The middle gear of a two-stage toy steering drive, turning freely on a fixed 2 mm steel shaft between two plates 10 mm apart. Heights are from the lower plate; all teeth are module 0.5, 20°.

- In: a 12-tooth pinion, shifted outward by 0.4 module, 14.7 mm away, with full teeth from 5.1 to 9.6 mm.
- Out: a 44-tooth gear, unshifted, 13.7 mm away, with teeth from 1.85 to 4.85 mm. Its 2 mm shaft runs on up to the upper plate.
- Reduction of about 17 to 1 over both stages.
- Loads: 15 N mm stalled; 14.5 N on the output teeth when the steering hits its stop.
- Assembly: the gear is dropped over its shaft into mesh with the output gear.
- It runs dry, indoors.

The centre distances settle the teeth: 46 on the wheel and 10 on the pinion, which gives 3.83 × 4.4 = 16.9 to 1. Ten teeth would be undercut, so the pinion is shifted outward by 0.4 module.

Both sets are moulded in one piece of acetal, in the same half of the tool, so they run true to each other. Acetal slides well on dry steel; the bore is 2.15 mm.

The wheel is 1.5 mm thick and starts 0.5 mm above the output gear. At 24.1 mm across, it passes the output shaft by 0.65 mm. The pinion's teeth cover the full 3 mm of the output gear, and their lower ends taper over 0.5 mm, so the gear finds its mesh as it drops in. Between the root and the bore there is 0.9 mm of wall.

A short plain foot and a 5 mm hub bring the length to 9.4 mm, which leaves 0.6 mm of end play.

The part in CadQuery (millimetres):

```python
"""Compound gear. z = 0 is the foot's underside, drawn 0.15 mm above the lower plate."""

from math import acos, cos, pi, radians, sin, tan
import cadquery as cq

LEAD_IN = 0.3
RUN_BORE = 2.15
PLAY = 0.1
MODULE, PRESSURE, THINNING = 0.5, 20, 0.04
ADDENDUM, DEDENDUM = 1.1, 1.4  # long teeth stay in mesh when the shafts use up their play
IDLER_TEETH = 46
PINION_TEETH = 10
PINION_SHIFT, PINION_ADDENDUM = 0.4, 0.85
GEAR_T = 1.5
IDLER_HUB = 5
TOOTH_LEAD = 0.5  # the pinion is tapered at the end that slides into mesh
IDLER_STEP = 5.2
IDLER_L = 9.4
IDLER_FOOT_D, IDLER_FOOT_L = 3.9, 1  # the plain end under its pinion


def gear_outline(teeth, shift=0, addendum=ADDENDUM):
    """Involute spur teeth, the first on +x."""
    pitch = MODULE * teeth / 2
    base, root, tip = pitch * cos(radians(PRESSURE)), pitch - MODULE * (DEDENDUM - shift), pitch + MODULE * (addendum + shift)
    involute = lambda a: tan(a) - a
    thick = MODULE * (pi / 2 + 2 * shift * tan(radians(PRESSURE))) - THINNING
    half = lambda r: thick / (2 * pitch) + involute(radians(PRESSURE)) - involute(acos(min(base / r, 1)))
    polar = lambda r, a: (r * cos(a), r * sin(a))
    start, step = max(base, root + 0.3 * MODULE), 2 * pi / teeth
    middle = (start + tip) / 2
    outline = cq.Workplane("XY").moveTo(*polar(start, -half(start)))
    for a in (k * step for k in range(teeth)):
        outline = (
            outline
            .threePointArc(polar(middle, a - half(middle)), polar(tip, a - half(tip)))
            .lineTo(*polar(tip, a + half(tip)))
            .threePointArc(polar(middle, a + half(middle)), polar(start, a + half(start)))
            .threePointArc(polar(root, a + step / 2), polar(start, a + step - half(start)))
        )
    return outline.close()


def pinion_teeth(teeth, length):
    """A pinion's teeth from z = 0 up; their lower ends taper to the root."""
    root, outside = MODULE * (teeth / 2 - 1), MODULE * (teeth / 2 + 1.5)
    taper = (
        cq.Workplane("XZ")
        .polyline([(root + PLAY, 0), (outside, 0), (outside, TOOTH_LEAD)])
        .close()
        .revolve(360, (0, 0, 0), (0, 1, 0))
    )
    return gear_outline(teeth, PINION_SHIFT, PINION_ADDENDUM).extrude(length).cut(taper)


pinion = pinion_teeth(PINION_TEETH, IDLER_STEP - IDLER_FOOT_L).translate((0, 0, IDLER_FOOT_L))
wheel = gear_outline(IDLER_TEETH).extrude(GEAR_T).translate((0, 0, IDLER_STEP))

result = (
    cq.Workplane("XY")
    .circle(IDLER_FOOT_D / 2)
    .extrude(IDLER_FOOT_L)
    .union(pinion)
    .union(wheel)
    .faces(">Z")
    .workplane()
    .circle(IDLER_HUB / 2)
    .extrude(IDLER_L - IDLER_STEP - GEAR_T)
    .faces(">Z")
    .workplane()
    .hole(RUN_BORE)
    .faces("<Z or >Z")
    .edges(cq.selectors.RadiusNthSelector(0))
    .chamfer(LEAD_IN)
)
```
